- Links a sliding carriage block to the upright rod that pushes vials into an oven.
- Datum: the block's underside, on the rail's centre line; y points back to the rail.
- The block has M4 threads in its underside at (0, -17) and (-17, -17).
- The rod, Ø8 with an M4 thread in its foot, stands upright at (0, -78.4), level with the datum. Raised, it stands in a shutter's slot with 1.5 mm free on either side.
- Travel is 120 mm at 50 mm/s. In a jam the drive pushes with 60 N along the rod.
- At the bottom of the stroke the machine's base is 7 mm below the datum, and screw heads must clear it too. To the right, another plate begins at x 19.6, and further up the arm passes the corner of a third plate at x 13.
- To the left, the drive's Ø8 lead screw runs down past the arm at (-28, -24). Behind the arm, the rail's carriage hangs below the datum as far forward as y -9.6. At the top of the stroke a floor lies 1.1 mm above the arm's front end.
- Dry indoor air; 600 a year.

There are only 7 mm under the block and, at the top of the stroke, 1.1 mm over the arm, so a flat plate fits better than a bracket with a web. With 3 mm of steel and 2.2 mm screw heads, 1.8 mm stay free above the base.

The jam load acts 61.4 mm from the block's screws. That makes 3,680 N mm, and across the two screw holes 23.6 mm of width is left: 6 × 3,680 / (23.6 × 3²) = 104 MPa. Galvanised DX51D yields at about 140, so it holds. The plate is 32 mm wide at the block and tapers to about 20 mm at the rod, where the moment runs out. Its right edge stays at x 9, 4 mm short of the nearest plate, and its left edge clears the lead screw by 1.3 mm.

The outline is laser-cut. The holes are drilled in a jig, because they place the rod: 4.2 mm for the block's screws and 4.5 mm for the rod's. The arm can shift only 0.1 mm either way, but it can also turn by 0.2 in 17, which moves the rod 0.7 mm sideways, and the rod's own hole adds 0.25. That is nearly 1 mm of the 1.5 beside the raised rod, so a gauge must hold the rod on the rail's centre line while all three screws are tightened.

CAD program (CadQuery, mm):

```python
"""Lift arm."""

import math
import cadquery as cq

CLEAR = {3: 3.4, 4: 4.5, 5: 5.5, 6: 6.6}  # ISO 273 medium


def polar(r, angle, about=(0, 0)):
    return about[0] + r * math.cos(math.radians(angle)), about[1] + r * math.sin(math.radians(angle))


PLATE = 3
POCKET_R = 172
LOAD_ANGLE = 135
LIFT = polar(POCKET_R, LOAD_ANGLE)
RAIL_H = 10
ARM_HOLES, ARM_HOLE_D = [(0, -17), (-17, -17)], 4.2
LIFT_SEAT_Y = 200

point = (0, LIFT[1] - LIFT_SEAT_Y)
hole = CLEAR[4]

plate = (
    cq.Workplane("XY")
    .polyline([
        (point[0] + 9, -RAIL_H - 0.5),
        (point[0] + 9, point[1] - 9),
        (point[0] - 9, point[1] - 9),
        (-23, -22),
        (-23, -RAIL_H - 0.5),
    ])
    .close()
    .extrude(-PLATE)
    .edges("|Z")
    .fillet(3)
    .pushPoints(ARM_HOLES)
    .hole(ARM_HOLE_D)
    .pushPoints([point])
    .hole(hole)
)

result = plate
```
